Two brackets, 400 a year, hold the foot of a lifting arm on top of a sewer crawler. With y measured outward from the crawler's middle and z from the floor, each stands at the edge of an aluminium housing whose side is at y 37 and whose top is at z 139. The pivot is a loose 8 mm pin at z 150 that ends at y 40, and the arm with its bushes fills the space up to y 28. If the camera jams under a pipe's crown, the arm loads each bracket with about 550 N along its length, which stands at 1 to 70 degrees; the bracket must stay inside y 56 and under z 165, and it is washed with sewage.

The pivot is only 11 mm above the housing's top and partly over it, so the bracket is a hook. It lies against the side from z 110 and reaches inward over the top to y 28.2. A downward load goes straight into the housing, and the rest falls on three M3 screws. With the arm low, 550 N acts 20 mm above their middle and puts about 550 N on the worst of them, or 110 MPa.

The pin's hole is blind, with its floor at y 40.3. The two brackets so trap the pin with 0.3 mm of play at each end, and it needs no clip. Over 11.8 mm of bearing length the pressure is about 6 MPa, which 6061-T6 takes easily.

I mill it 22 wide and anodise it. The screws are countersunk, and the outer top corner is sloped off with a soft blend.

The part in CadQuery (millimetres):

```python
"""Arm bracket. Stands on the hump's edge; x = 0 is under the arm's pivot."""

import cadquery as cq

CLEAR = {2: 2.2, 2.5: 2.7, 3: 3.4, 4: 4.5, 5: 5.5, 6: 6.6, 8: 8.5}
SUNK_HEAD = 2.24  # ISO 10642: head over thread diameter
HUMP_TOP = 139
HUMP_Y = 37
ARM_FOOT = (97, 150)
BRACKET_W, BRACKET_IN, BRACKET_OUT, BRACKET_LOW, BRACKET_TOP, BRACKET_CHAMFER, BRACKET_BLEND = 22, 28.2, 48, 110, 161, 9, 20
BRACKET_SCREWS = [(-6.3, 134.5), (6.3, 134.5), (0, 121)]

half = BRACKET_W / 2
front = (
    cq.Workplane("XZ", origin=(0, BRACKET_IN, 0))
    .polyline([
        (-half + 5, BRACKET_LOW), (half - 5, BRACKET_LOW), (half, BRACKET_LOW + 5), (half, BRACKET_TOP - 3),
        (half - 3, BRACKET_TOP), (-half + 3, BRACKET_TOP), (-half, BRACKET_TOP - 3), (-half, BRACKET_LOW + 5),
    ])
    .close()
    .extrude(BRACKET_IN - BRACKET_OUT)
)
side = (
    cq.Workplane("YZ")
    .polyline([
        (HUMP_Y, BRACKET_LOW), (BRACKET_OUT, BRACKET_LOW), (BRACKET_OUT, BRACKET_TOP - BRACKET_CHAMFER),
        (BRACKET_OUT - BRACKET_CHAMFER, BRACKET_TOP), (BRACKET_IN, BRACKET_TOP), (BRACKET_IN, HUMP_TOP), (HUMP_Y, HUMP_TOP),
    ])
    .close()
    .extrude(half, both=True)
    .edges(cq.selectors.NearestToPointSelector((0, BRACKET_OUT - BRACKET_CHAMFER, BRACKET_TOP)))
    .fillet(BRACKET_BLEND)
)

bracket = front.intersect(side)
bracket = (
    bracket.faces("<Y")
    .workplane(origin=(0, BRACKET_IN, ARM_FOOT[1]))
    .hole(8.05, 12.1)  # its floor keeps the foot pin in
    .faces("<Y")
    .edges("%CIRCLE")
    .chamfer(0.3)
)
bracket = (
    bracket.faces(">Y")
    .workplane(origin=(0, BRACKET_OUT, 0))
    .pushPoints(BRACKET_SCREWS)
    .cskHole(CLEAR[3], 3 * SUNK_HEAD, 90)
)

result = bracket
```
